- Holds two M8 bolts under the rear of a prosthetic foot's keel, and stops the heel's upward travel.
- Datum: midway between the bolts on the keel's flat underside; x toward the heel, z up.
- Bolt axes: x = 0, y = ±11.5. Their points reach z = -5.9.
- The keel can be recessed round each bolt, up to 11.1 mm wide and 3 mm deep.
- Two rubber pads rise from below, spanning 1.5 to 17.5 mm each side of centre and reaching back to x = 24.5. At contact they lie about 9° to the keel's underside.
- Bolt pull: 4.4 kN together in a toe step, besides preload.
- The bolts must tighten from above with no spanner below.
- Wet use beside carbon; 2,000 a year.

One plate for both bolts cannot turn, so no tool is needed underneath. I mill it from stainless steel 316, which holds a thread and resists wet shoes. Against bare wet carbon it could still pit, so it is set in epoxy, which keeps it off the keel.

The body is 34 × 37 mm and 6 mm thick. Six millimetres would give an M8 bolt only 0.75 of a diameter of thread. Two 11 mm spigots, 2.5 mm high, rise into the keel's recesses and bring the thread to 8.5 mm. They also locate the plate.

The plate reaches 26 mm behind the bolts, past the ends of the pads. From 4 mm behind the bolts its underside tapers by 9°, so the pads land flat and not on an edge. It is still about 2.5 mm thick at the rear. The plan corners have a 4 mm radius.

The part in CadQuery (millimetres):

```python
"""Nut plate. Stands on the face that bears under the keel."""

import math

import cadquery as cq

M8 = 8
REAR_BOLT_Y = 11.5
NUT_PLATE_W, NUT_PLATE_T, NUT_PLATE_R, SPIGOT_D, SPIGOT_H = 37, 6, 4, 11, 2.5
NUT_PLATE_AHEAD, NUT_PLATE_BEHIND, STOP_FROM, STOP_ANGLE = 8, 26, 4, 9
LEAD_IN = 0.4
BOLTS = [(0, -REAR_BOLT_Y), (0, REAR_BOLT_Y)]

# wedge below the stop face, running out past the rear of the plate
stop_rise = NUT_PLATE_BEHIND * math.tan(math.radians(STOP_ANGLE))
below_stop = (
    cq.Workplane("XZ", origin=(STOP_FROM, 0, -NUT_PLATE_T))
    .polyline([(0, 0), (NUT_PLATE_BEHIND, 0), (NUT_PLATE_BEHIND, stop_rise)])
    .close()
    .extrude(NUT_PLATE_W, both=True)
)

spigots = (
    cq.Workplane("XY")
    .pushPoints(BOLTS)
    .circle(SPIGOT_D / 2)
    .extrude(SPIGOT_H)
    .faces(">Z")
    .edges()
    .chamfer(LEAD_IN)
)

plate = (
    cq.Workplane("XY", origin=(-NUT_PLATE_AHEAD, 0, -NUT_PLATE_T))
    .box(NUT_PLATE_AHEAD + NUT_PLATE_BEHIND, NUT_PLATE_W, NUT_PLATE_T, centered=(False, True, False))
    .edges("|Z")
    .fillet(NUT_PLATE_R)
    .cut(below_stop)
    .union(spigots)
    .copyWorkplane(cq.Workplane("XY", origin=(0, 0, SPIGOT_H)))
    .pushPoints(BOLTS)
    .hole(M8)
)

result = plate
```
